- Top sheet of the hood of a benchtop lab machine.
- Datum: the middle of the machine, seen from above.
- It closes a hood wall of 2 mm aluminium sheet, 780 wide and 700 deep outside. The front left corner has a radius of 80 mm, the other three 4 mm. At the rear the wall only turns in by 56 mm from each corner. The joint is permanent and its outside must look like one piece.
- A removable hatch, 530 x 440 x 3 with 15 mm corners, lies flush in it, centred 20 mm in front of the datum.
- The hatch rests on a frame, 560 x 470 outside, fixed under the roof.
- It carries the hatch (about 1.9 kg) and a few cable clips underneath.
- Touched and wiped by hand; painted with the hood. 60 a year.

A flush hatch decides the thickness: 3 mm, like the hatch that lies on the frame below. It is flat 5052 sheet, cut by laser and welded to the hood wall, which stiffens its rim at the front and sides, so it needs no folds there.

The outline repeats the outside of the wall, with the 80 mm corner and three of 4 mm, so the weld can be dressed to one surface.

The opening is 531 by 441 mm with 15.5 mm corners, which leaves an even 0.5 mm around the hatch. The frame then laps the roof by 14.5 mm all round, enough for a weld and a stiff edge. What remains is a rim 124.5 mm wide at the sides, 109.5 at the front and 149.5 at the rear, plenty for the hatch's weight and the clips.

Left square, the cut edges could cut a hand that wipes the roof or reaches in through the opening. So the upper edges, round the outline and round the opening, are broken by 0.3 mm before the hood is painted.

The model, in build123d:

```python
"""Roof."""

from build123d import *

HALF_W, HALF_D, CORNER_R = 390, 350, 80
SKIN = 2
PLATE = 3
GAP = 1
EDGE_BREAK = 0.3  # on cut edges that a hand meets
HATCH_SIZE = (530, 440)
HATCH_Y = -20
HATCH_R = 15
UP, DOWN, LEFT, RIGHT, FRONT, BACK = (Vector(v) for v in ((0, 0, 1), (0, 0, -1), (-1, 0, 0), (1, 0, 0), (0, -1, 0), (0, 1, 0)))
CUT = Mode.SUBTRACT


def span(size, middle=0):
    return middle - size / 2, middle + size / 2


def outline(*corners):
    """A face through (x, y) or (x, y, radius) corners."""
    with BuildSketch() as sketch:
        Polygon(*(c[:2] for c in corners), align=None)
        for x, y, r in (c for c in corners if len(c) > 2 and c[2]):
            fillet(sketch.vertices().sort_by_distance((x, y, 0))[0], r)
    return sketch.sketch


def oblong(x, y, r=0):
    return outline((x[0], y[0], r), (x[1], y[0], r), (x[1], y[1], r), (x[0], y[1], r))


def prism(shape, axis, reach, mode=Mode.ADD):
    """Extrudes a face along "x" (drawn in y, z), "y" (drawn in x, z) or "z" (drawn in x, y)."""
    plane, way = {"x": (Plane.YZ, RIGHT), "y": (Plane.XZ, BACK), "z": (Plane.XY, UP)}[axis]
    extrude(Pos(way * min(reach)) * (plane * shape), amount=abs(reach[1] - reach[0]), dir=way, mode=mode)


def hatch_outline(grown):
    return oblong(span(HATCH_SIZE[0] + 2 * grown), span(HATCH_SIZE[1] + 2 * grown, HATCH_Y), max(HATCH_R + grown, 5))


x, y, r = HALF_W, HALF_D, 2 * SKIN
with BuildPart() as roof:
    prism(outline((-x, -y, CORNER_R), (x, -y, r), (x, y, r), (-x, y, r)), "z", (-PLATE, 0))
    prism(hatch_outline(GAP / 2), "z", (-PLATE, 0), CUT)
    chamfer(roof.edges().group_by(Axis.Z)[-1], EDGE_BREAK)  # round the outline and round the opening

result = roof.part
```
